- Holds the ends of nine wheel shafts on one side of a glass conveyor.
- Datum: start of the table, at shaft height.
- Shafts of 25 mm stand at 101.6 mm and every 203.2 mm after. Each comes down from above with its wheels fitted. Its flanged bearing takes two M10 bolts, 99 mm apart and level with the shaft.
- The plate is welded to legs 60 mm wide, centred at 274 and 1,829 mm. The next plate begins at 1,833 mm.
- A chain idler screws in at 329 mm, 90 mm below the shafts, with M10.
- Sheet covers rest on top at +50.5 mm and underneath at -124 mm, with M5 screws at 610 and 1,422 mm.
- The drive chain pulls the shaft at 508 mm down with up to 5.8 kN; glass adds 250 N per shaft.
- 40 a year, indoors.

Shafts that arrive with their wheels on cannot be threaded through round holes, so each gets a slot open at the top. The slots are 32 mm wide, which leaves 3.5 mm on each side of the shaft; the bearings, not the slots, locate it.

The slots leave 108 mm of plate below them. The chain's pull at 508 mm bends this strip between the legs with about 1,150 N m, and the glass adds about 190 N m there. At 10 mm thick its modulus is 19,440 mm³, so the stress is 69 MPa, and S235 will do. The same 10 mm gives the M10 bolts one diameter of thread.

The covers fix the height at 174.5 mm. Blind M5 threads sit in the top and bottom edges midway between shafts.

Laser cutting makes outline and slots in one pass. Threads follow in a jig, and paint after welding.

CAD program (CadQuery, mm):

```python
"""First narrow side plate."""

import cadquery as cq

CHAIN_PITCH = 12.7
PITCH = 16 * CHAIN_PITCH
NARROW_SHAFTS = (9, 8)
SHAFT_Z = 860
SIDE_T, SIDE_LOW, SHAFT_SLOT = 10, 736, 32
IDLER_X, CHAIN_IDLER_Z = 329, 770  # outside the slack strand, which it wraps round the second shaft's sprocket
COVER_T = 1.5
LOW_TOP = 912
UCFL205_BOLTS = 99
SIDES = (-1, 1)
COARSE = {5: 0.8}  # ISO 261


def side_plate(shafts, cap_top, idler_x=IDLER_X):
    """Its origin lies at the table's start, on the height of the shafts, which drop into its slots."""
    low, top, face, half = SIDE_LOW - SHAFT_Z, cap_top - COVER_T - SHAFT_Z, -SIDE_T / 2, SHAFT_SLOT / 2
    centres = [(k + 0.5) * PITCH for k in range(shafts)]
    between = [(k * PITCH, 0) for k in range(1, shafts)]
    bolts = [*[(x + side * UCFL205_BOLTS / 2, 0) for x in centres for side in SIDES], (idler_x, CHAIN_IDLER_Z - SHAFT_Z)]

    plate = (
        cq.Workplane("XZ", origin=(0, face, 0))
        .polyline([(4, low), (shafts * PITCH - 4, low), (shafts * PITCH - 4, top), (4, top)])
        .close()
        .extrude(-SIDE_T)
        .pushPoints([(x, (top - half) / 2) for x in centres])
        .rect(SHAFT_SLOT, top + half)
        .cutBlind(-SIDE_T)
        .edges("|Y")
        .filter(lambda e: abs(e.Center().z + half) < 0.01)
        .fillet(12)
    )
    plate = plate.cut(cq.Workplane("XZ", origin=(0, face, 0)).pushPoints(bolts).circle(10 / 2).extrude(-SIDE_T))

    # the core hole goes three pitches deeper
    for d, depth in ((5, 13), (5 - COARSE[5], 13 + 3 * COARSE[5])):
        for z, along in ((top, -1), (low, 1)):
            plate = plate.cut(
                cq.Workplane("XY", origin=(0, 0, z)).pushPoints(between).circle(d / 2).extrude(along * depth)
            )
    return plate


result = side_plate(NARROW_SHAFTS[0], LOW_TOP)
```
